Housing for the touch screen on a robot's column. Datum: column's axis and floor, front −y.

- Column: ABS, outside radius 201.8 at z=784 and 198.5 at z=1002. Its window is 272 wide, from z=798 up.
- An ABS plate closes the column's top at z=1007; its front edge is straight, at y=−128.6.
- Panel: 236×156×10, visible area 218×136. The middle of its front is at y=−199, z=921, and it leans back 30°.
- Two steel strips press it forward. They touch its back from 13 mm above their screws upward, and end 8 mm below them. Their screws enter toward the front at x=±125: y=−164.2, z=949.4 and y=−219.2, z=854.2.
- A hand may lean on the screen with 100 N.
- Nothing may reach beyond 300 mm from the axis.
- Wiped with disinfectant; no outside screws.
- 300 a year.

The shape joins a leaning flat face to a conical column, with screw bosses inside. Thermoforming could make the skin but not the bosses, so I mould it in ABS, which also bonds with solvent to the column and its top plate.

Walls are 2.5 mm. A flange follows the column and laps its window by 17 mm each side and 13 below, for the bond. An 8 mm blend leads from the flange into the body, and inside corners are rounded 1.25.

The face opening is 222 × 139, so the panel rests on a frame at least 7 mm wide. The mould opens straight forward, not square to the leaning face. The opening's edges therefore run level, and so do the four bosses. Each boss has a pilot hole 16 mm deep. 100 N in the middle of the screen puts about 25 N on each boss, but at a lower corner nearly all of it comes on one.

Plain round bosses would be too weak for that. The push acts back and down, 13 mm above the boss's axis and 19 from its root: 0.87 × 100 × 12.9 + 0.5 × 100 × 19 = 2070 N mm. On a root 7 mm thick (34 mm³) that is about 60 MPa, and ABS yields at about 40. So each boss has a fin above and below, 6 mm proud of it and running to the face, 1.2 mm thick at the strip and 1.5 at the boss's root. With them the root has 98 mm³, and the stress is about 21 MPa. The lower bosses' fins run into the pod's rounded corners and end inside the wall there. The strip also prises on the boss and pulls its screw. On a plain boss's rim, 3.3 mm below the screw's axis, the pull would be 0.87 × 100 × (12.9 + 3.3) / 3.3 = 430 N. The lower fin backs the strip down to its edge, so the pull is about 0.87 × 100 × (12.9 + 8) / 8 = 230 N, about 3 MPa of shear on 8 mm of thread, which holds.

The chin slopes back to the column. The lower corners are the farthest points, about 276 mm from the axis.

The model, in CadQuery:

```python
"""Screen pod."""

import math
import cadquery as cq

FRONT = cq.Vector(0, -1, 0)
BACK = cq.Vector(0, 1, 0)
PILOT = 2.8  # for 3.5 mm tapping screws
GLUE = 0.1
DRAFT = 1


def tan(angle):
    return math.tan(math.radians(angle))


COLUMN_TOP = 1002
FLARE_R = 207
FLARE_Z = 432
TOP_R = 198.5
COLUMN_LEAN = math.degrees(math.atan2(FLARE_R - TOP_R, COLUMN_TOP - FLARE_Z))
POD_Y, POD_TOP, POD_TILT, POD_HALF, POD_FACE_L, POD_ROUND, POD_WALL = -152, 1007.5, 30, 138, 190, 26, 2.5
POD_BACK, POD_CHIN_Z, POD_FLANGE_HALF, POD_FLANGE_Z, POD_LEDGE, POD_BLEND = -120, 785, 153, 784, -128.7, 8
POD_COVE = POD_WALL / 2  # rounds the inside corners
DISPLAY, DISPLAY_DROP = (222, 139), 98  # opening for the 10.1 inch panel
PANEL = (236, 156, 10)
CLAMP_DROPS = (46, 156)
CLAMP_X = 125
CLAMP_HOLE = 12
CLAMP_FIN = (1.2, 18.6)  # stiffens a boss above and below; thickness and height at the strip


def column_r(z):
    return FLARE_R - (z - FLARE_Z) * tan(COLUMN_LEAN)


def pod_face(inset):
    """The plane of the leaning face, moved into the pod by inset."""
    lean = math.radians(POD_TILT)
    out = cq.Vector(0, -math.cos(lean), math.sin(lean))
    return cq.Plane(cq.Vector(0, POD_Y, POD_TOP) - out * inset, cq.Vector(1, 0, 0), out)


PANEL_BACK = pod_face(POD_WALL + PANEL[2])
CLAMP_BENDS = [PANEL_BACK.toWorldCoords((0, -drop, 0)) for drop in CLAMP_DROPS]
BACK_PLANE = cq.Plane.named("XZ", (0, POD_BACK, 0))


def outline(plane, x, top, chin, r):
    """A closed section, x to each side, with its two lower corners rounded."""
    return (
        cq.Workplane(plane)
        .moveTo(-x, top)
        .lineTo(-x, chin + r)
        .tangentArcPoint((r, -r))
        .lineTo(x - r, chin)
        .tangentArcPoint((r, r))
        .lineTo(x, top)
        .close()
    )


def above(plane):
    """All that lies on the outer side of a plane."""
    return cq.Workplane(plane).rect(3000, 3000).extrude(500)


def column_cone(more, low=700, high=1040):
    """The straight part of the column as a solid, larger by more."""
    return (
        cq.Workplane("XZ")
        .polyline([(0, low), (column_r(low) + more, low), (column_r(high) + more, high), (0, high)])
        .close()
        .revolve(360, (0, 0), (0, 1))
    )


def pod_wedge(inset):
    """The pod's body, from its leaning face back into the column."""
    x = POD_HALF - inset
    face = outline(pod_face(inset), x, 10, inset - POD_FACE_L, POD_ROUND - inset)
    back = outline(BACK_PLANE, x + 2.5, POD_TOP + 12, POD_CHIN_Z + 1.1 * inset, POD_ROUND - 6 - inset)
    return cq.Workplane(obj=cq.Solid.makeLoft([face.val(), back.val()], True))


def pod_roof(inset):
    return cq.Plane(cq.Vector(0, POD_Y, POD_TOP - inset), cq.Vector(1, 0, 0), cq.Vector(0, -tan(DRAFT), 1))


def pod_root(body):
    """The edges along which the wedge grows out of the round flange."""
    flange = max(body.faces("%CONE").vals(), key=lambda f: f.Area())
    return [
        e
        for e in flange.Edges()
        if all(abs(v.X) < POD_HALF + 4 and v.Y < POD_LEDGE for v in e.Vertices())
        and POD_FLANGE_Z + 5 < e.Center().z < POD_TOP - 20
    ]


def pod_room(inset, more):
    """What the pod encloses: its wedge, less a wall, and the column behind its flange."""
    room = (
        column_cone(more)
        .cut(above(pod_face(inset + 0.5)))
        .union(pod_wedge(inset))
        .cut(above(pod_roof(inset)))
    )
    room = room.newObject(pod_root(room)).fillet(POD_BLEND + inset)
    face = cq.selectors.ParallelDirSelector(pod_face(inset).zDir)
    roof = cq.selectors.ParallelDirSelector(pod_roof(inset).zDir)
    return room.faces(face + roof).edges().fillet(POD_COVE)


def pod_bosses():
    places = [(x, bend.y, bend.z - CLAMP_HOLE) for bend in CLAMP_BENDS for x in (-CLAMP_X, CLAMP_X)]
    thickness, height = CLAMP_FIN
    growth = 2 * 30 * tan(0.5)
    bosses = cq.Workplane()
    for place in places:
        boss = cq.Workplane("XZ", origin=place).circle(3.3).extrude(30, taper=-0.7)
        fin = (
            cq.Workplane("XZ", origin=place)
            .rect(thickness, height)
            .workplane(offset=30)
            .rect(thickness + growth, height + growth)
            .loft(ruled=True)
        )
        bosses = bosses.union(boss).union(fin)
    bosses = bosses.intersect(pod_wedge(1))  # ends bosses and fins inside the wall, at the rounded corners too
    for place in places:
        pilot = cq.Solid.makeCone(PILOT / 2, PILOT / 2 - 0.15, 16, cq.Vector(*place), FRONT)
        bosses = bosses.cut(cq.Workplane(obj=pilot))
    return bosses


pod = (
    outline(BACK_PLANE, POD_FLANGE_HALF, POD_TOP + 9, POD_FLANGE_Z, POD_ROUND)
    .extrude(100, taper=DRAFT)
    .intersect(column_cone(GLUE + POD_WALL))
    .cut(above(pod_face(1)))
    .union(pod_wedge(0))
    .cut(above(pod_roof(0)))
    .cut(above(cq.Plane(cq.Vector(0, POD_LEDGE, 0), cq.Vector(1, 0, 0), BACK)))
)
pod = pod.newObject(pod_root(pod)).fillet(POD_BLEND)
pod = pod.faces(cq.selectors.ParallelDirSelector(pod_face(0).zDir)).edges().fillet(2.5)
pod = pod.cut(pod_room(POD_WALL, GLUE)).union(pod_bosses())

inner = cq.Sketch().rect(*DISPLAY).vertices().fillet(1.5)
outer = cq.Sketch().rect(DISPLAY[0] + 1, DISPLAY[1] + 1).vertices().fillet(2)
window = (
    cq.Workplane(pod_face(0))
    .placeSketch(
        inner.moved(cq.Location(cq.Vector(0, -DISPLAY_DROP + 1.5, -POD_WALL - 0.1))),
        outer.moved(cq.Location(cq.Vector(0, -DISPLAY_DROP, 0.1))),
    )
    .loft()
)

result = pod.cut(window)
```
